At each end of a tension spring, its hook hangs on a screw in a robot's rod. As the rods swing, the hook would saw on the screw, so we want a part between them that prevents this without grease.

The screw has a shoulder of 5 mm diameter and 8 mm length, and a 9 mm head. The spring's wire is 1.8 mm thick, its hook is 7 mm wide inside, and the pull runs 5.5 mm from the shoulder's inner end. It pulls 110 N in service and 176 N while being fitted. To hook it on, the part has to slip in sideways through a 9 mm gap between the hook's end and the coils. Twenty-four go into each robot, so 3600 a year.

Acetal turns on a steel shoulder without grease and is kind to the wire. The roller is a short turned sleeve, which needs no mould.

Its bore is 5.1 mm, 0.1 mm over the shoulder. At 7.8 mm it is 0.2 mm shorter than the shoulder, so the screw can be tightened hard and the roller still turns.

A round groove, 2 mm wide, takes the 1.8 mm wire 5.4 mm from the inner end, in line with the pull. Its root is 7 mm, the hook's inner width, and leaves 0.95 mm of wall over the bore.

The rim is 9 mm. Going in, the groove passes the hook's end and the rim passes the coils. The wire's square end, 1.8 mm wide, reaches into the round groove only to a radius of 4.5 - √(1² - 0.9²) = 4.06 mm, so the roller needs 4.06 + 4.5 = 8.6 mm, through a gap of 9.

The part in FreeCAD (millimetres):

```python
"""Spring roller."""

import FreeCAD as App
import Part
from FreeCAD import Vector

ROLLER_D, ROLLER_L, ROLLER_ROOT, ROLLER_GROOVE, ROLLER_GROOVE_Z = 9, 7.8, 7, 2, 5.4
AXLE_D = 5


def ring(bore, outer, z0, z1):
    base = Vector(0, 0, z0)
    outside = Part.makeCylinder(outer / 2, z1 - z0, base)
    return outside.cut(Part.makeCylinder(bore / 2, z1 - z0, base))


ROLLER_BORE = AXLE_D + 0.1

roller = ring(ROLLER_BORE, ROLLER_D, 0, ROLLER_L)
groove = Part.makeTorus(
    (ROLLER_ROOT + ROLLER_GROOVE) / 2, ROLLER_GROOVE / 2, Vector(0, 0, ROLLER_GROOVE_Z)
)
roller = roller.cut(groove)

result = roller
Part.show(result)
```
